We need the lower half of a round microphone housing, 104 mm across, for the top deck of an indoor robot; 1,000 a year. Datum: the centre of its sole, in mm.

Tapping screws, 2.9 mm, come up through the 2 mm deck at (±38, ±8). A voice board sits 10 up, with 2.2 mm screws at (±15, -15) and (±15, -41). It gives off 1.5 W, and its service socket, 8.9 x 3.2, must be reached from outside at x 0, y -51.8, 8.4 up. A 28 mm speaker faces down at (-22, 22), its front 4.5 up, over a 12 mm hole in the deck. A cable with a 7 x 4 plug rises at (5.5, 7).

A ring board rests 19.5 up, with holes at radius 34, at 90, 210 and 330 degrees. Screws of 2.2 x 9.5 go up through these into the lid. The lid meets your rim 22 up, with a rebate 102.3 across and 1.7 deep.

So many seats at different heights in one shell call for a moulding, and ABS with a 2.2 mm wall suits indoor use. The mould opens along the axis, with 1 degree of draft on the outer wall.

Three towers carry the ring board. Each is hollow from below, so the lid's screws sit in wells with their heads 17 mm up and no screw shows on top. Four short bosses take the deck screws and four thin ones the voice board.

The speaker sits in a low ring over three slots in the floor, which all fall within the deck's 12 mm hole. A 9 mm hole lets the cable's plug through.

The service port is 9.4 x 3.6 mm, about 0.2 mm clear round the socket. Five 1.8 mm vents lie just below it in the same wall, so one slide forms them all. A tongue on the rim, 0.9 mm thick and 1.5 high, centres the lid with 0.45 mm of play a side.

The part in build123d (millimetres):

```python
"""Microphone cup."""

import math
from build123d import *

UP = (Align.CENTER, Align.CENTER, Align.MIN)
DRAFT = 1
M25_CLEAR = 2.7
MIC_R = 52
CUP_H = 22
MIC_WALL = 2.2
MIC_TONGUE = (0.9, 1.5)
TOWER_R, TOWER_H, TOWER_SEAT, TOWER_D, TOWER_WELL = 34, 19.5, 2.5, 9.4, 5.8
TOWERS = [(TOWER_R * math.cos(math.radians(a)), TOWER_R * math.sin(math.radians(a))) for a in (90, 210, 330)]
CUP_BOSSES, CUP_BOSS_H = [(x, y) for x in (-38, 38) for y in (-8, 8)], 9
VOICE_AT = (0, -30)
VOICE_Z = 10
VOICE_HOLES = [(VOICE_AT[0] + x, VOICE_AT[1] + y) for x in (-15, 15) for y in (-11, 15)]
SERVICE_PORT, SERVICE_PORT_Z = (9.4, 3.6), 8.4
VENTS, VENT_D, VENT_Z, VENT_PITCH = 5, 1.8, 4.5, 4.2
SPEAKER_AT = (-22, 22)
SPEAKER_D = 28
SPEAKER_SEAT_Z = 4.5
SOUND_SLOTS = 3
SOUND_SLOT = (9, 1.8)
SOUND_PITCH = 3.6
CUP_CABLE_AT, CUP_CABLE_D = (5.5, 7), 9
PILOT_29, PILOT_22, BOSS_29, BOSS_22, PILOT_DEPTH, ROOT_R = 2.3, 1.7, 6.4, 5, 6, 0.6  # for thread-forming screws


def above(points, z):
    return [Pos(x, y, z) for x, y in points]


def rounded(corners):
    """A polygon from (x, y, corner radius)."""
    with BuildSketch(mode=Mode.PRIVATE) as outline:
        Polygon(*[c[:2] for c in corners], align=None)
        for x, y, radius in corners:
            if radius:
                fillet(outline.vertices().sort_by_distance((x, y, 0))[0], radius)
    face = outline.sketch.face()
    return face if face.normal_at().Z > 0 else -face


def turned(*points):
    """A half section (r, z) in the XZ plane."""
    return Plane.XZ * rounded([(*p, 0)[:3] for p in points])


def taper(height):
    return height * math.tan(math.radians(DRAFT))


def boss(d, height):
    """A drafted boss with a rounded root."""
    with BuildPart(mode=Mode.PRIVATE) as stud:
        revolve(turned((0, -0.5), (d / 2 + 1, -0.5), (d / 2 + 1, 0), (d / 2, 0, ROOT_R), (d / 2 - taper(height), height), (0, height)), Axis.Z)
    return stud.part


def cup_room():
    """Half section of the cup's inside."""
    lean, inner, top = taper(CUP_H), MIC_R - MIC_WALL, CUP_H + MIC_TONGUE[1]
    return turned((0, MIC_WALL), (inner - lean, MIC_WALL, 0.8), (inner, top), (0, top))


def cup_openings():
    """Service port and vents in the wall on the -y side."""
    with BuildSketch(Plane.XZ.offset(MIC_R - MIC_WALL - 1.6), mode=Mode.PRIVATE) as openings:
        with Locations((0, SERVICE_PORT_Z)):
            SlotOverall(*SERVICE_PORT)
        with Locations((0, VENT_Z)):
            with GridLocations(VENT_PITCH, 0, VENTS, 1):
                Circle(VENT_D / 2)
    return openings.sketch


lean, tongue, top = taper(CUP_H), MIC_R - MIC_WALL + MIC_TONGUE[0], CUP_H + MIC_TONGUE[1]
with BuildPart() as cup:
    revolve(turned((0, 0), (MIC_R - lean, 0, 1.5), (MIC_R, CUP_H), (tongue, CUP_H), (tongue, top), (0, top)), Axis.Z)
    revolve(cup_room(), Axis.Z, mode=Mode.SUBTRACT)
    for places, d, height in ((TOWERS, TOWER_D, TOWER_H), (CUP_BOSSES, BOSS_29, CUP_BOSS_H), (VOICE_HOLES, BOSS_22, VOICE_Z)):
        with Locations(*above(places, MIC_WALL)):
            add(boss(d, height - MIC_WALL))
    with Locations(*TOWERS):
        Cone(TOWER_WELL / 2, TOWER_WELL / 2 - taper(TOWER_H - TOWER_SEAT), TOWER_H - TOWER_SEAT, align=UP, mode=Mode.SUBTRACT)
        Cylinder(M25_CLEAR / 2, TOWER_H, align=UP, mode=Mode.SUBTRACT)
    with Locations(*CUP_BOSSES):
        Cone(PILOT_29 / 2 + 0.05, PILOT_29 / 2 - 0.05, CUP_BOSS_H, align=UP, mode=Mode.SUBTRACT)
    with Locations(*above(VOICE_HOLES, VOICE_Z)):
        Hole(PILOT_22 / 2, PILOT_DEPTH)
    seat = SPEAKER_D / 2
    with Locations(SPEAKER_AT):
        Cone(seat + 1.3, seat + 1.1, SPEAKER_SEAT_Z + 1.5, align=UP)
        with Locations((0, 0, MIC_WALL)):
            Cone(seat - 1.2, seat - 1.1, SPEAKER_SEAT_Z - MIC_WALL, align=UP, mode=Mode.SUBTRACT)
        with Locations((0, 0, SPEAKER_SEAT_Z)):
            Cylinder(seat + 0.1, 2, align=UP, mode=Mode.SUBTRACT)
    with BuildSketch():
        with Locations(SPEAKER_AT):
            with GridLocations(0, SOUND_PITCH, 1, SOUND_SLOTS):
                SlotOverall(*SOUND_SLOT)
    extrude(amount=MIC_WALL, mode=Mode.SUBTRACT)
    with Locations(CUP_CABLE_AT):
        Cylinder(CUP_CABLE_D / 2, MIC_WALL, align=UP, mode=Mode.SUBTRACT)
    extrude(cup_openings(), 5, dir=(0, -1, 0), mode=Mode.SUBTRACT)

result = cup.part
```
